A mains-powered laboratory module needs a front cover that staff pull off by hand for service and push back on; 4,000 are needed a year, and solvent splashes are normal. With x from the module's middle, y rearward from its base's front edge and z up from the bench, it closes the front between x = -172.5 and 172.5 and z = 18.5 and 184.5, but leaves free a door and tray that fill everything left of x = -10 up to z = 153. The side panels begin at y = 1.5, save for a comb of ribs on the left one, which reaches forward to y = -4 and whose middle rib, at z = 170, runs outward to x = -167.2. The panels offer pits 0.9 mm deep in their inner faces (x = ±170), starting at y = 12.9, at z = 170 on the left and z = 45 and 147 on the right, plus two slots 2.4 × 5 mm at x = 166.3, z = 58 and 156; a dark panel 2 mm thick, from x = -9 to 172.3 and z = 50 to 152, lies flush in its face, with a return wall at its left end back to y = 1.

The door and tray leave an L-shaped field, so the cover is an L-shaped tray, 11 mm deep with 2.5 mm walls. I mould it in PC-ABS V0: flame-retardant beside mains, and hooks come with the moulding. Its weak spot is solvent: acetonitrile and many others soften or crack it, soonest where it is strained. The hooks are unstrained once seated, but splashes must be wiped off at once, and a cover with cracks replaced. Three snap hooks reach into the pits. Each is 1.6 mm thick with a 0.8 mm barb and bends over 12.8 mm, a strain of 1.5 × 1.6 × 0.8 / 12.8² = 1.2 %, which bears repeated use. The barb's back slopes at 45 degrees, so a pull of roughly 13 N a hook frees it without a tool. Side slides form the barbs. Two pegs enter the right panel's slots and hold that panel to its hooks. The dark panel lies in a 2 mm rebate with an 8 mm ledge behind it for glue, and a cut-out at the left end makes room for its return wall. Walls carry 1 degree of draft, and the front rim is rounded 1.5 mm.

CAD program (build123d, mm):

```python
"""Front cover."""

import math
from build123d import *

CASE_X = 172.5
WALL, DRAFT, LEAST_DRAFT = 2.5, 1, 0.6
PANEL_TOP = 184.5
FACE_Y = -10
FACE_RIM = 1
BAND_LOW = 50
BAND_TOP = 152
WINDOW_TOP = 155
JAMB_X = -9
HOOK_T, HOOK_W, HOOK_BARB, HOOK_RETURN = 1.6, 8, 0.8, 45
FRONT_HOOKS = [(-1, 170), (1, 45), (1, 147)]
FRONT_HOOK_X, FRONT_HOOK_Y = 169.9, 13
FRONT_PEGS, PEG_X, PEG = (58, 156), 166.3, (2.4, 5)  # they draw the right panel up to its hooks
COMB_X = -167.2
COMB_Z = FRONT_HOOKS[0][1]


def rect(u0, u1, v0, v1, r=0):
    with BuildSketch() as sketch:
        with Locations(((u0 + u1) / 2, (v0 + v1) / 2)):
            RectangleRounded(abs(u1 - u0), abs(v1 - v0), r) if r else Rectangle(abs(u1 - u0), abs(v1 - v0))
    return sketch.sketch


def rects(centres, w, h, r=0):
    with BuildSketch() as sketch:
        with Locations(*centres):
            RectangleRounded(w, h, r) if r else Rectangle(w, h)
    return sketch.sketch


def poly(*corners):
    """A polygon; a corner (u, v, r) is rounded."""
    with BuildSketch() as sketch:
        with BuildLine():
            Polyline(*[c[:2] for c in corners], close=True)
        make_face()
        for c in corners:
            if len(c) == 3:
                fillet(sketch.vertices().sort_by_distance((c[0], c[1], 0))[0], c[2])
    return sketch.sketch


def inset(outline, by):
    with BuildSketch() as sketch:
        add(outline)
        offset(amount=-by, kind=Kind.INTERSECTION)
    return sketch.sketch


def prism(axis, start, end, outline, draft=0):
    """An outline, drawn in the other two of x, y and z, extruded from start to end along the axis. It narrows by the draft on its way."""
    plane = {"x": Plane.YZ.offset(start), "y": Plane.XZ.offset(-start), "z": Plane.XY.offset(start)}[axis]
    way = Vector(*[end - start if a == axis else 0 for a in "xyz"])
    solids = [Solid.extrude(plane * face, way) for face in outline.faces()]
    if draft:
        neutral = Plane(plane.origin, z_dir=way)
        solids = [s.draft([f for f in s.faces() if abs(f.normal_at().dot(neutral.z_dir)) < 0.5], neutral, draft) for s in solids]
    return solids


def pad(axis, start, end, outline, draft=0):
    add(prism(axis, start, end, outline, draft))


def pocket(axis, start, end, outline, draft=0):
    add(prism(axis, start, end, outline, draft), mode=Mode.SUBTRACT)


def rim_at(part, axis, level):
    """The outer edges of the flat faces that lie at this level."""
    k = "xyz".index(axis)
    faces = [f for f in part.faces().filter_by(GeomType.PLANE) if abs(tuple(f.normal_at())[k]) > 0.9999 and abs(tuple(f.center())[k] - level) < 0.001]
    return [edge for f in faces for edge in f.outer_wire().edges()]


def hook(face, root, catch, tip):
    """A snap hook seen from its side: (across, along), with its barb outward. The barb's back slopes, so a firm pull frees it."""
    way, back = math.copysign(1, tip - root), face - math.copysign(HOOK_T, face)
    barb, ramp = face + math.copysign(HOOK_BARB, face), HOOK_BARB / math.tan(math.radians(HOOK_RETURN))
    return poly((back, root), (face, root), (face, catch), (barb, catch + way * ramp), (barb, catch + way * (ramp + 0.5)), (face - math.copysign(0.5, face), tip), (back, tip))


def pegs():
    return rects([(PEG_X, z) for z in FRONT_PEGS], *PEG)


outline = poly((-CASE_X, WINDOW_TOP), (JAMB_X, WINDOW_TOP), (JAMB_X, 18.5), (CASE_X, 18.5, 3), (CASE_X, PANEL_TOP, 3), (-CASE_X, PANEL_TOP, 3))
ledge = 8
with BuildPart() as p:
    pad("y", FACE_RIM, FACE_Y, outline, DRAFT)
    fillet(rim_at(p, "y", FACE_Y), 1.5)
    pocket("y", FACE_RIM, FACE_Y + WALL, inset(outline, WALL), DRAFT)
    pad("y", FACE_Y + WALL, FACE_Y + 4, rect(JAMB_X + 1.5, CASE_X - 1.5, BAND_LOW - 2, BAND_TOP + 1.5), DRAFT)
    pocket("y", FACE_Y, FACE_Y + 2, rect(JAMB_X - 1, CASE_X + 1, BAND_LOW - 0.2, BAND_TOP + 0.2))
    pocket("y", FACE_RIM, FACE_Y, rect(JAMB_X - 1, JAMB_X + 3, BAND_LOW - 0.4, BAND_TOP + 0.4), LEAST_DRAFT)
    pocket("y", FACE_Y + 2, FACE_Y + 4, rect(JAMB_X + 3 + ledge, CASE_X - ledge, BAND_LOW + ledge, BAND_TOP - ledge, 4))
    pocket("y", FACE_Y, FACE_Y + 0.4, rects([((JAMB_X + CASE_X) / 2 + 1, z) for z in (BAND_LOW - 2.4, BAND_TOP + 2.4)], CASE_X - JAMB_X + 2, 0.8))
    for side, z in FRONT_HOOKS:
        pad("y", FACE_Y + WALL, FACE_RIM, rect(side * (FRONT_HOOK_X - HOOK_T - 0.2), side * (CASE_X - 1.5), z - HOOK_W / 2 - 0.2, z + HOOK_W / 2 + 0.2), LEAST_DRAFT)
        pad("z", z - HOOK_W / 2, z + HOOK_W / 2, hook(side * FRONT_HOOK_X, FACE_RIM, FRONT_HOOK_Y, FRONT_HOOK_Y + 4))
    pad("y", FACE_Y + WALL, FACE_RIM, rect(HOOK_T - FRONT_HOOK_X, COMB_X - 0.05, COMB_Z - 1, COMB_Z + 1), LEAST_DRAFT)  # the left panel's comb holds the hook in its pit
    pad("y", FACE_Y + WALL, 8, pegs(), LEAST_DRAFT)
    chamfer(rim_at(p, "y", 8), 0.6)

result = p.part
```
